A walking toy of 235 g stands on one foot for much of each step. This is the inner half of its left foot. Datum: floor for z, ankle axis for y (to the back), the robot's middle plane for x.

- This foot alone must hold up the robot, whose weight acts near x = 0. It should reach at least 10 mm past that plane.
- The right foot is its mirror image and does the same. Both stand on the floor at once, 17.9 mm apart fore and aft; half a step later they pass with one lifted 5.4 mm.
- Leg: inner face at x = 18.5, with a 4.2 mm bore at z = 13. It swings ±4.3° in the foot.
- A steel pin, 2 × 10 mm, lies along x from 19.2 at y = 20, z = 13. A link runs on it, x = 22.9 to 25.3.
- Outer half: meets at x = 30, screws 2.3 × 8 at (y, z) = (−16.5, 7.2) and (28, 6.6).
- Smooth indoor floors.

Two solid soles can't both cross the middle, so I reach across with three flat prongs that end at x = −13. Their pitch is 26.5 mm. They taper from 9.2 to 4.4 mm wide, which leaves about 2 mm between the two feet's prongs when both are down. At 2.8 mm thick at the root they let the lifted ones pass 2.6 mm above, and their upper edges are bevelled.

The load is small. With the weight at x = 0, the tips carry about 2.3 × 16/29 = 1.3 N. Even on one prong that makes only some 4 MPa at its bevelled root.

Foot and prongs are one ABS moulding, so nothing can come loose. It parts at the seam, and a slide forms the flat sole. The ankle peg, 4 mm thick, is moulded on and enters the leg by 4.2 mm. A boss 20 mm behind it holds the end of the steel pin, and its face keeps the link in place.

The part in build123d (millimetres):

```python
"""Foot inner left."""

import math
from bisect import bisect
from functools import cache
from itertools import accumulate
from build123d import *

def oblong(u0, u1, v0, v1, radius=0):
    return [(u0, v0, radius), (u1, v0, radius), (u1, v1, radius), (u0, v1, radius)]


WALL = 1.5
DRAFT = 1.5  # degrees on outer walls
PIN_DRAFT = 0.6  # degrees on posts, ribs and bores
SHUT_DRAFT = 3.5  # degrees on the edges of windows, where core and cavity shut on each other
PLAY = 0.2  # across a moulded running fit
FAR = 40  # a boss drawn this long has reached its wall
SCREW_L = 8
PILOT_D = 1.8
CLEAR_D = 2.6
POST_D, SPIGOT_D, SPIGOT_H = 4.6, 3.8, 1
WELL_D, WELL_BOSS_D, WELL_FLOOR = 4.9, 7, 2.6
LINK_X = 22.9
LINK_T = 2.4
ANKLE_Z = 13
LEG_ROWS = ((7, 18.9, 41, -2.6, 2.6, 0.85), (8.7, 18.6, 41.4, -4.6, 4.6, 0.85), (13, 18.5, 41.8, -6.4, 6, 0.85), (17, 18.4, 42.1, -9.4, 7.6, 0.82), (21.5, 16.4, 43.8, -11.2, 11, 0.8),
            (29, 14.9, 44.7, -12.8, 13.6, 0.78), (38, 13.3, 45.4, -15.6, 16.2, 0.74), (45.5, 12.6, 45.2, -17, 17, 0.72), (53, 13.8, 42.8, -15.2, 14.8, 0.72),
            (59, 16.3, 39.4, -12.6, 11.8, 0.74), (67, 17, 38.6, -12.2, 11, 0.78), (77, 17.6, 38.3, -13.2, 12, 0.8), (87, 17.8, 37.4, -13.4, 12.4, 0.8),
            (97, 17.9, 35, -12.6, 12.4, 0.82), (103.4, 18.1, 34.2, -10, 10, 0.84), (107.2, 18.4, 33.6, -5.8, 5.8, 0.85), (108.4, 19, 33, -2.6, 2.6, 0.85))
ANKLE_PEG_D, HEEL_PIN_Y, HEEL_PIN_D, HEEL_PIN_L, HEEL_PIN_X = 4, 20, 2, 10, 19.2
FOOT_SEAM = 30
TOE_ROWS = ((-38.4, 18, 35, -5, 3.6, 0.6), (-37, 16.6, 41, -5, 5.4, 0.6), (-33.5, 16.2, 48.6, -5, 8.4, 0.6), (-28, 16.2, 54.6, -5, 11.8, 0.6), (-21, 16.2, 56.6, -5, 14.4, 0.6),
            (-14, 16.6, 54.6, -5, 14.4, 0.6), (-9, 18, 49, -5, 11, 0.6))
TOE_FULL = {-1: 0.68, 1: 0.42}
BOOT_ROWS = ((-24.5, 17.6, 45, -8, 11.5, 0.7), (-21.5, 16.2, 48.4, -8, 15.6, 0.72), (-17.5, 15.9, 49.4, -8, 21.6, 0.74), (-13.5, 15.9, 49.6, -8, 26.2, 0.75), (-6, 15.9, 49.4, -8, 27, 0.82),
             (8, 15.9, 48.6, -8, 26, 0.84), (17, 15.9, 47.4, -8, 22.5, 0.78), (26, 16.4, 45.4, -8, 16.5, 0.74), (34, 18.6, 42, -8, 10.5, 0.7), (38.6, 24, 36, -8, 5, 0.65))
FOOT_CROWN_Z = 2.4
STRAPS, STRAP_PROUD = ((-15.2, -10), (-23, -20.4)), 0.5  # bands across the instep, from and to y
TOE_RIB_W, TOE_RIB_H = 1.4, 0.4
ANKLE_OPENING, ANKLE_OPENING_X = ((-14.3, 32), (-12.6, 15.6, 2), (14, 15.6, 2), (16.5, 32)), 15.4
ANKLE_CAP_Z, ANKLE_CAP_D, ANKLE_CAP_FACE = 11.6, 16.4, ((54.4, 2), (49.8, 21))  # its face leans in: x, z
PRONG_Y, PRONG_PITCH, PRONGS, PRONG_TIP_X, PRONG_W, PRONG_T = -33.6, 26.5, 3, -13, (9.2, 4.4), (2.8, 1.6)  # width and thickness at root and tip
PRONG_EDGE, PRONG_RAMP = 1.3, 35  # their upper edges are bevelled; the lifted prongs pass 2.6 over them, and 1 with all play taken up
FOOT_SCREWS = [(-16.5, 7.2), (28, 6.6)]


def point(axis, along, u, v):
    """The point at that place along the axis; u and v are the other two coordinates, in the order x, y, z."""
    place = [u, v]
    place.insert("XYZ".index(axis), along)
    return Vector(*place)


def slope(degrees):
    return math.tan(math.radians(degrees))


def outline(corners, axis, along, grow=0):
    """A closed outline square to the axis through corners (u, v) or (u, v, radius), moved outward by grow."""
    spots = [Vector(*c[:2]) for c in corners]
    hand = math.copysign(1, sum(a.cross(b).Z for a, b in zip(spots, spots[1:] + spots[:1])))
    runs = []
    for k, corner in enumerate(corners):
        come, go = (spots[k] - spots[k - 1]).normalized(), (spots[(k + 1) % len(spots)] - spots[k]).normalized()
        out = Vector(come.Y + go.Y, -come.X - go.X) * (hand / (1 + come.dot(go)))
        tip, convex = spots[k] + out * grow, math.copysign(1, come.cross(go).Z * hand)
        if len(corner) > 2 and corner[2]:
            radius = max(corner[2] + grow * convex, 0.2)
            back = radius * math.sqrt((1 - come.dot(go)) / (1 + come.dot(go)))
            runs.append([tip - come * back, tip - (out - out.normalized()) * (radius * convex), tip + go * back])
        else:
            runs.append([tip])
    runs, edges = [[point(axis, along, p.X, p.Y) for p in run] for run in runs], []
    for run, following in zip(runs, runs[1:] + runs[:1]):
        if len(run) > 1:
            edges.append(Edge.make_three_point_arc(*run))
        if (following[0] - run[-1]).length > 1e-5:
            edges.append(Edge.make_line(run[-1], following[0]))
    return Wire(edges)


def prism(corners, axis, start, end, draft=0, grow=0):
    """The outline drawn along the axis; it narrows from start to end by the draft."""
    first = outline(corners, axis, start, grow)
    if not draft:
        return Solid.extrude(Face(first), point(axis, end - start, 0, 0))
    return Solid.make_loft([first, outline(corners, axis, end, grow - abs(end - start) * slope(draft))], ruled=True)


def turned(profile, axis, at=(0, 0), side=0):
    """The profile (radius, place along the axis) revolved about the axis through at; with side, only the half toward -y or +y."""
    radial = Vector(0, 0, 1) if axis == "X" else Vector(1, 0, 0)
    way = point(axis, 1, 0, 0)
    face = Face(Wire.make_polygon([point(axis, along, *at) + radial * r for r, along in profile]))
    return Solid.revolve(face, 180 if side else 360, Axis(point(axis, 0, *at), way * (way.cross(radial).Y * side or 1)))


def pin(axis, at, start, end, d, draft=0, lead=0):
    """A round pin or hole of diameter d at start, which narrows toward end by the draft; lead chamfers that end."""
    tip = d / 2 - abs(end - start) * slope(draft)
    nose = [(tip, end - math.copysign(lead, end - start)), (tip - lead, end)] if lead else [(tip, end)]
    return turned([(0, start), (d / 2, start), *nose, (0, end)], axis, at)


def even(rows, count):
    """That many rows at even steps, on curves that pass through the given rows and never overshoot them."""
    steps = [math.hypot(b[0] - a[0], max(abs(v - u) for u, v in zip(a[1:5], b[1:5]))) for a, b in zip(rows, rows[1:])]
    rates = [[(v - u) / h for u, v in zip(a, b)] for a, b, h in zip(rows, rows[1:], steps)]
    slopes = [rates[0], *([2 * p * q / (p + q) if p * q > 0 else 0 for p, q in zip(a, b)] for a, b in zip(rates, rates[1:])), rates[-1]]
    starts, out = [0, *accumulate(steps)], []
    for i in range(count):
        run = i * starts[-1] / (count - 1)
        k = min(bisect(starts, run), len(steps)) - 1
        t, h = (run - starts[k]) / steps[k], steps[k]
        out.append([(1 + 2 * t) * (1 - t) ** 2 * a + t * (1 - t) ** 2 * h * p + t * t * (3 - 2 * t) * b + t * t * (t - 1) * h * q
                    for a, b, p, q in zip(rows[k], rows[k + 1], slopes[k], slopes[k + 1])])
    return out


def sunk(rows, depth):
    """The rows of the surface that lies depth under the given one, or over it if depth is negative."""
    fine, first, last = even(rows, 400), rows[0][0], rows[-1][0]
    out = []
    for row in even(rows, min(max(round((last - first) / 2.4), 3 * len(rows) // 2), 42)):
        along = first + depth + (row[0] - first) * (last - first - 2 * depth) / (last - first)
        if depth > 0:  # as far as a ball of that radius can roll inside
            near = [(r, math.sqrt(depth**2 - (r[0] - along) ** 2)) for r in fine if abs(r[0] - along) < depth]
            sizes = [way * min(way * r[i] - reach for r, reach in near) for i, way in zip((1, 2, 3, 4), (-1, 1, -1, 1))]
        else:
            sizes = [row[i] - way * depth for i, way in zip((1, 2, 3, 4), (-1, 1, -1, 1))]
        out.append((along, *sizes, row[5]))
    return out


@cache
def body(rows, pull, side, parting=0, depth=0, along="Z", rake=0, crown=None, full=None, end_draft=DRAFT):
    """A sculpted body through rows (place along, low and high on the other two axes, fullness: 0.55 an ellipse, 1 nearly square).
    side -1 or 1 gives the half that is drawn from the mould that way along pull, with draft all round; 0 gives the whole.
    The parting lies at parting + rake x place. depth: the surface that far under the skin. crown: where across it stands highest.
    end_draft: how far its two end faces lean."""
    across = next(a for a in "XYZ" if a not in (along, pull))
    rows, sections, rims = sunk(rows, depth), [], []
    for k, (place, *sizes, fullness) in enumerate(rows):
        (a0, a1), (p0, p1) = (sizes[:2], sizes[2:]) if across < pull else (sizes[2:], sizes[:2])
        mid, top, pulls = parting + rake * place, (a0 + a1) / 2 if crown is None else crown, full or fullness
        tilt = slope(end_draft) * (1 - 2 * k / (len(rows) - 1)) ** 3 * abs(side)
        spot = lambda a, p: Vector(**{along: place + tilt * abs(p - mid), across: a, pull: p})
        edges = []
        for high, ends in [(p1, (a0, a1))] * (side >= 0) + [(p0, (a1, a0))] * (side <= 0):
            for end, way in zip(ends, (1, -1)):
                lean = math.copysign(min(slope(DRAFT) * pulls * abs(high - mid), (1 - pulls) * abs(top - end)), top - end)
                poles = [spot(end, mid), spot(end + lean, mid + pulls * (high - mid)), spot(top + pulls * (end - top), high), spot(top, high)]
                edges.append(Edge.make_bezier(*poles[::way]))
        sections.append(Wire(edges))
        rims.append((spot(a0, mid), spot(a1, mid)))
    if not side:
        return Solid.make_loft(sections)
    skin, bases = Shell.make_loft(sections), [Edge.make_line(*rims[0]), Edge.make_line(*rims[-1])]
    flat = [e for e in skin.edges() if abs(getattr(e @ 0.5, pull) - parting - rake * getattr(e @ 0.5, along)) < 1e-4]
    caps = [Face(Wire([*section.edges(), base])) for section, base in zip((sections[0], sections[-1]), bases)]
    solid = Solid(Shell([*skin.faces(), *caps, Face(Wire([*flat, *bases]))]))
    return solid if solid.volume > 0 else Solid(solid.wrapped.Complemented())


def bosses(axis, spots, face, side, d):
    """Round bosses that stand with their ends at face and widen toward their wall on that side."""
    return [pin(axis, at, face, face + side * FAR, d, -PIN_DRAFT) for at in spots]


def spigots(axis, spots, face, side, d=SPIGOT_D, high=SPIGOT_H, draft=0):
    return [pin(axis, at, face + side * 0.5, face - side * high, d, draft, 0.3) for at in spots]


def pilots(axis, spots, face, side, d=PILOT_D, deep=SCREW_L - WELL_FLOOR + 1.2):
    return [pin(axis, at, face - side * 2, face + side * deep, d + 0.04, PIN_DRAFT) for at in spots]


def wells(axis, spots, face, side, d=WELL_D):
    """The holes in which the screws' heads lie."""
    return bosses(axis, spots, face + side * WELL_FLOOR, side, d)


def sockets(axis, spots, face, side):
    """The seats for the other half's spigots, with the screws' clearance holes."""
    seat, floor = (SPIGOT_D + PLAY) / 2, face + side * (SPIGOT_H + 0.1)
    profile = [(0, face - side), (seat, face - side), (seat, floor), (CLEAR_D / 2, floor), (CLEAR_D / 2, face + side * (WELL_FLOOR + 0.5)), (0, face + side * (WELL_FLOOR + 0.5))]
    return [turned(profile, axis, at) for at in spots]


def moulded(outside, inside):
    with BuildPart() as piece:
        add(outside)
        add(inside, mode=Mode.SUBTRACT)
    return piece.part


def toe_body(side, depth=0):
    return body(TOE_ROWS, "X", side, FOOT_SEAM, depth, "Y", crown=FOOT_CROWN_Z, full=TOE_FULL[side])


def boot_body(side, depth=0):
    return body(BOOT_ROWS, "X", side, FOOT_SEAM, depth, "Y", crown=FOOT_CROWN_Z)


def under_sole(side, lift=0, rise=0):
    near, far = FOOT_SEAM - side, FOOT_SEAM + side * 50
    return prism([(near, lift - slope(rise)), (far, lift + 50 * slope(rise)), (far, -15), (near, -15)], "Y", -50, 50)


def prong(y):
    root = BOOT_ROWS[4][1] + 1.4
    plan = [(root, y - PRONG_W[0] / 2), (root, y + PRONG_W[0] / 2), (PRONG_TIP_X, y + PRONG_W[1] / 2, 2), (PRONG_TIP_X, y - PRONG_W[1] / 2, 1.5)]
    plan = [(FOOT_SEAM - 1, y - PRONG_W[0] / 2 - 0.2), (FOOT_SEAM - 1, y + PRONG_W[0] / 2 + 0.2), *plan[1:], plan[0]]
    edge_on = [(FOOT_SEAM, -1), (FOOT_SEAM, PRONG_T[0] + 0.5), (PRONG_TIP_X - 1, PRONG_T[1]), (PRONG_TIP_X - 1, -1)]
    roof = lambda x, wide: outline([(y, PRONG_EDGE + wide / 2 * slope(PRONG_RAMP)), *((y + way * (wide / 2 + 3 / slope(PRONG_RAMP)), PRONG_EDGE - 3) for way in (-1, 1))], "X", x)
    ramps = Solid.make_loft([roof(FOOT_SEAM, PRONG_W[0] + 2.1), roof(PRONG_TIP_X - 1, PRONG_W[1])], ruled=True)
    return prism(plan, "Z", -2.5, 4) & prism(edge_on, "Y", y - 10, y + 10) & ramps


def ankle_cap(depth=0):
    r, face = ANKLE_CAP_D / 2 - depth, [(x - depth, z) for x, z in ANKLE_CAP_FACE]
    drum = turned([(0, FOOT_SEAM), (r + 0.3, FOOT_SEAM), (r, 48.6), (r - 2.4, 55), (0, 55)], "X", (0, ANKLE_CAP_Z))
    return drum & prism([(FOOT_SEAM - 1, face[0][1]), *face, (FOOT_SEAM - 1, face[1][1])], "Y", -r - 1, r + 1)


def straps(side):
    """The rear one ends in the ankle's opening, so its edge leans."""
    span = "X", FOOT_SEAM, FOOT_SEAM + side * 30
    lean = prism(oblong(-FAR, STRAPS[0][1] - 0.1, 0, 50), *span, SHUT_DRAFT)
    return [boot_body(side, -STRAP_PROUD) & (prism(oblong(start, end, 9, 40), *span, PIN_DRAFT) & lean) for start, end in STRAPS]


@cache
def foot_outside(side):
    heel = (HEEL_PIN_Y, ANKLE_Z)
    with BuildPart() as foot:
        add(boot_body(side))
        for strap in straps(side):
            add(strap)
        add(toe_body(side))
        if side > 0:
            add(toe_body(side, -TOE_RIB_H) & prism(oblong(FOOT_SEAM - 1, FOOT_SEAM + TOE_RIB_W, TOE_ROWS[1][0], TOE_ROWS[-2][0]), "Z", 3, 20))
            add(ankle_cap())
        else:
            add([prong(PRONG_Y + k * PRONG_PITCH) for k in range(PRONGS)])
            add(wells("X", FOOT_SCREWS, FOOT_SEAM, side), mode=Mode.SUBTRACT)
        add(under_sole(side), mode=Mode.SUBTRACT)
        if side > 0:
            add(spigots("X", FOOT_SCREWS, FOOT_SEAM, side))
            add(pin("X", heel, FOOT_SEAM + 0.5, LINK_X + LINK_T + 0.2, HEEL_PIN_D + 2.3, PIN_DRAFT))
    return foot.part


@cache
def foot_inside(side):
    heel, leg_side = (HEEL_PIN_Y, ANKLE_Z), LEG_ROWS[2][1 + (side > 0)]
    with BuildPart() as room:
        add(boot_body(side, WALL))
        add(toe_body(side, WALL))
        if side > 0:
            add(ankle_cap(WALL))
        add(under_sole(side, WALL - 0.1, 1), mode=Mode.SUBTRACT)
        add(prism(ANKLE_OPENING, "X", FOOT_SEAM, FOOT_SEAM + side * ANKLE_OPENING_X, PIN_DRAFT))
        add(bosses("X", [(0, ANKLE_Z)], leg_side + side * (PLAY + 0.1), side, ANKLE_PEG_D + 1), mode=Mode.SUBTRACT)
        add(pin("X", (0, ANKLE_Z), leg_side + side, leg_side - side * 4.2, ANKLE_PEG_D + 0.08, PIN_DRAFT, 0.3), mode=Mode.SUBTRACT)
        if side > 0:
            add(bosses("X", FOOT_SCREWS, FOOT_SEAM, side, POST_D) + bosses("X", [heel], FOOT_SEAM, side, HEEL_PIN_D + 2.4), mode=Mode.SUBTRACT)
            add(pilots("X", FOOT_SCREWS, FOOT_SEAM, side, deep=10))
            add(pin("X", heel, HEEL_PIN_X + HEEL_PIN_L + 0.2, LINK_X, HEEL_PIN_D, -PIN_DRAFT))
            add(pin("X", heel, FOOT_SEAM - 2, FOOT_SEAM + 8, HEEL_PIN_D - 0.5, PIN_DRAFT))  # coring
        else:
            add(bosses("X", FOOT_SCREWS, FOOT_SEAM, side, WELL_BOSS_D) + bosses("X", [heel], LINK_X - 0.2, side, HEEL_PIN_D + 2.4), mode=Mode.SUBTRACT)
            add(pin("X", heel, HEEL_PIN_X, LINK_X, HEEL_PIN_D, -PIN_DRAFT))
            add(sockets("X", FOOT_SCREWS, FOOT_SEAM, side))
    return room.part


@cache
def foot_half(side):
    return moulded(foot_outside(side), foot_inside(side))


result = foot_half(-1)
```
